A pallet wrapper uses the same small post in two places.

- Three per machine hold the 5 mm mounting plate of a 250 W gear motor above an 8 mm plate. The lower plate has M8 tapped holes, the upper one 8.4 mm holes.
- Gears, washers and screw heads between the plates reach 31.4 mm above the lower one. The tips of one gear pass 15 mm from the centre of the nearest hole.
- The fourth stands over an M8 tapped hole in another 8 mm plate and stops a steering lever. The lever sweeps the space from 18 to 30 mm above that plate and can push sideways with 3 kN. The hole will be placed to suit the post's width.
- Dry warehouse; 1,200 posts a year.

Both jobs want a stiff post that an M8 screw clamps down, so one plain sleeve serves them. It is turned from free-cutting steel bar and parted off, then zinc plated.

- **Length 36 mm:** this clears the highest screw head by 4.6 mm and stands 6 mm above the lever.
- **Diameter 20 mm:** it leaves 5 mm to the passing gear. It also gives the stop a broad foot. The lever's push makes 3 kN x 24 mm = 72 N m; with the screw tightened to about 15 kN, the post would tip over its edge only at 15 kN x 9.5 mm = 143 N m.
- **Bore 8.5 mm:** an M8 screw passes freely, and the post can't shift far.

The edges are broken by 0.5 mm, so both ends seat flat.

The part in CadQuery (millimetres):

```python
"""Spacer."""

import cadquery as cq

LEAD_IN = 0.5
SPACER_D = 20
SPACER_H = 36

spacer = (
    cq.Workplane("XY")
    .circle(SPACER_D / 2)
    .circle(8.5 / 2)
    .extrude(SPACER_H)
    .edges("%CIRCLE")
    .chamfer(LEAD_IN)
)

result = spacer
```
